The middle pulley of a drill press's belt drive turns on a fixed axle, which stands on a swinging arm. Heights are in mm from the arm's top face.
- The arm, of ductile iron, has a 12 hole through its 10 thickness. It sweeps over a sheet-steel floor with little room, so the axle may reach down to −11 at most.
- The pulley's two 6201 bearings (12 x 32 x 10) lie side by side from 18 to 38. Below them the pulley has a hole 20 across.
- The inner rings stand still; the pulley turns at up to 2,590 rpm.
- Two belts pull on the pulley in nearly opposite directions, with about 300 N each and up to 37.5 apart in height.
- The bearings must come off for replacement.
- Five thousand a year, for a dusty place under a cover.

Three lengths do three jobs. The lower stub, 12.025 mm across, is pressed into the arm and ends level with its underside. A 16 mm collar stands on the arm and carries the bearings at 18 mm. It is wide enough to support the inner ring and leaves 2 mm all round in the pulley's hole. Above it is the bearing seat, with a circlip groove at 38 mm.

The seat is ground to 11.99 mm, so the bearings slide on and off by hand. That is safe because the inner rings don't turn and the belts always pull from the same sides; the rings have no cause to creep.

The belts tilt the pulley with 300 × 37.5 = 11,250 N mm. At the 12 mm sections this gives 32 × 11,250 / (π × 12³) = 66 MPa, which C45 takes easily.

The axle is turned from both ends. Only the stub and the seat are ground, and blackening protects the rest.

CAD program (CadQuery, mm):

```python
"""Idler axle. z = 0 is the shoulder that stands on the arm."""

import cadquery as cq

SEAT_PLAY = 0.01
IRON_PRESS = 0.025
EDGE = 0.5
B6201 = (12, 32, 10)
CLIP_12 = dict(groove=11.5, slot=1.1, t=1, lug=3.3, b=1.8, hole=1.7, gap=3.3)  # DIN 471
CLIP_LAND = 2.4  # from a circlip's groove to the end of its shaft
HEAD_Z = 610
HEAD_TOP = 129
PULLEY_Z = 757
IDLER_ARM_Z = (6, 16)
IDLER_PIN_D = 16
IDLER_SEAT = 16


def clip_groove(clip, z):
    """The groove of a shaft circlip, from z up."""
    return (
        cq.Workplane("XY", origin=(0, 0, z))
        .circle(clip["groove"])
        .circle(clip["groove"] / 2)
        .extrude(clip["slot"])
    )


IDLER_SHOULDER = PULLEY_Z + IDLER_SEAT - HEAD_Z - HEAD_TOP - IDLER_ARM_Z[1]
IDLER_GROOVE = IDLER_SHOULDER + 2 * B6201[2]
IDLER_AXLE_Z = (IDLER_ARM_Z[0] - IDLER_ARM_Z[1], IDLER_GROOVE + CLIP_12["slot"] + CLIP_LAND)

axle = (
    cq.Workplane("XY")
    .circle(IDLER_PIN_D / 2)
    .extrude(IDLER_SHOULDER)
    .copyWorkplane(cq.Workplane("XY"))
    .circle((B6201[0] + IRON_PRESS) / 2)
    .extrude(IDLER_AXLE_Z[0])
    .copyWorkplane(cq.Workplane("XY", origin=(0, 0, IDLER_SHOULDER)))
    .circle((B6201[0] - SEAT_PLAY) / 2)
    .extrude(IDLER_AXLE_Z[1] - IDLER_SHOULDER)
    .faces("<Z or >Z")
    .edges()
    .chamfer(EDGE)
    .cut(clip_groove(CLIP_12, IDLER_GROOVE))
)

result = axle
```
